The rear half of a robot's equipment deck must open 100° by hand for battery changes, and carry 245 N of equipment on four M4 fixings when shut. From the hinge axis and the centre line, side rails with inner faces at ±114 mm support it 2.5 mm above the axis, a cross bar lies 186 to 221 mm ahead with magnets at (206.5, ±42) and M5 threads at (206.5, ±26), and the fixed deck begins at 199 mm with a notch 111 mm wide and 25 mm deep. Hinge leaves take M3 screws at x = 9.5 and 23.5 mm, y = ±63 and ±87 mm, and a bow handle has M4 threads at 64 mm centres. A wire stay stops the hatch at 100°, by a steel tab welded under it at (103.5, -109); the yearly need is 300.

Equipment at mid-span would bend the sheet hard: 245 N over 229 mm between rails gives about 204 MPa across the hatch's 184 mm main length. I put the four 4.5 mm holes near the rails, at y = -98 and 86 mm, which brings that to about 50 MPa. So 1.5 mm S235 is enough, laser cut with two folds and powder coated once the stay's tab is welded on. The model still lacks this tab.

Lips 7 mm deep stiffen the sides and hang outside the rails. They stop 14 mm ahead of the hinge axis. Behind that, the heel narrows to 227 mm, because it sinks between the rails as the hatch opens.

The front 12 mm of each lip are only 6 mm deep, to pass over the M3 cap screws that tie the rails to the cross bar, 191.5 mm ahead of the axis. The heads reach up to 2.95 mm below the axis, and lips of the full depth, which come down to 3 mm below it, would foul them by 0.05 mm. The shallower ends leave 0.95 mm over the heads.

A tongue 109 mm wide fills the deck's notch with a 1 mm gap. It rests on the cross bar over the magnets, and its two 5.5 mm holes let the hatch be bolted down under a load.

The model, in CadQuery:

```python
"""Hatch, shut. x points forward from the robot's middle and z up from the ground; the hinge axis runs along y at x = -203.5, z = 200."""

import cadquery as cq

SHEET = 1.5  # body sheet; every bend has an inside radius of one thickness
SEAM = 0.5
EDGE_BREAK = 0.2  # brushed onto the cut edges of the large sheets, while they are flat
CLEAR = {3: 3.4, 4: 4.5, 5: 5.5, 6: 6.6}
SIDES = (1, -1)
DECK_Y = 118.5
DECK_TOP = 204
DECK_LIP = 7
LOW_LIP = (12, 6)  # length and depth of the lips' front ends, which pass over the heads of the cross bar's screws
DECK_SEAT = DECK_TOP - SHEET
COAMING_Y = DECK_Y - 2 * SHEET
SEAM_X, TONGUE_X, TONGUE_Y, TONGUE_R = -5, 20, 55, 10
HATCH_REAR = -204.5
HATCH_NOTCH = 15
HATCH_HOLES = [(x, y) for x in (-158, -28) for y in (-98, 86)]
TONGUE_HOLES = [(3, -26), (3, 26)]
HANDLE_X = -40
HANDLE_SPAN = 64
HINGE_Y = 75
HINGE_PITCH = 24
HINGE_ROWS = (-194, -180)
HINGE_SCREW_Y = [k * HINGE_Y + j * HINGE_PITCH / 2 for k in SIDES for j in SIDES]
HATCH_SCREWS = [(x, y) for y in HINGE_SCREW_Y for x in HINGE_ROWS]
HANDLE_SCREWS = [(HANDLE_X, k * HANDLE_SPAN / 2) for k in SIDES]

lip_x, heel = HATCH_REAR + HATCH_NOTCH, COAMING_Y - SHEET - SEAM  # the heel dips between the rails as the hatch opens
front_x = SEAM_X - SEAM
deck_length = front_x - lip_x


def deck_block(inset):
    """The deck's envelope with rounded shoulders, drawn in by inset at the top and sides."""
    return (
        cq.Workplane("XY", origin=(lip_x, 0, DECK_TOP - DECK_LIP))
        .box(deck_length, 2 * (DECK_Y - inset), DECK_LIP - inset, centered=(False, True, False))
        .edges("|X and >Z")
        .fillet(2 * SHEET - inset)
    )


# folded deck, with the flat heel behind it
hatch = deck_block(0).cut(deck_block(SHEET))
hatch = hatch.union(
    cq.Workplane("XY", origin=(HATCH_REAR, 0, DECK_SEAT))
    .box(HATCH_NOTCH, 2 * heel, SHEET, centered=(False, True, False))
)

# the hatch's side of the stepped seam
tongue_x, tongue_y = TONGUE_X - SEAM, TONGUE_Y - SEAM
hatch = hatch.union(
    cq.Workplane("XY", origin=(SEAM_X - 20, 0, DECK_SEAT))
    .box(tongue_x - SEAM_X + 20, 2 * tongue_y, SHEET, centered=(False, True, False))
)
hatch = hatch.edges("|Z and >X").fillet(TONGUE_R - SEAM)
hatch = (
    hatch.edges("|Z")
    .edges(
        cq.selectors.BoxSelector(
            (front_x - 0.1, -tongue_y - 0.1, DECK_SEAT),
            (front_x + 0.1, tongue_y + 0.1, DECK_TOP),
        )
    )
    .fillet(TONGUE_R + SEAM)
)

# cuts the lips alone; the sheet lies higher
hatch = hatch.cut(
    cq.Workplane("XY", origin=(front_x, 0, DECK_TOP - LOW_LIP[1] - DECK_LIP))
    .box(2 * LOW_LIP[0], 3 * DECK_Y, DECK_LIP, centered=(True, True, False))
)

for points, screw in ((HATCH_HOLES + HANDLE_SCREWS, 4), (TONGUE_HOLES, 5), (HATCH_SCREWS, 3)):
    hatch = (
        hatch.copyWorkplane(cq.Workplane("XY", origin=(0, 0, DECK_TOP)))
        .pushPoints(points)
        .hole(CLEAR[screw])
    )

# cut edges on both faces: all but those across the sheet's thickness and those along the bends
hatch = hatch.edges().filter(
    lambda e: all(abs(e.Length() - length) > 0.01 for length in (SHEET, deck_length))
).chamfer(EDGE_BREAK)

result = hatch
```
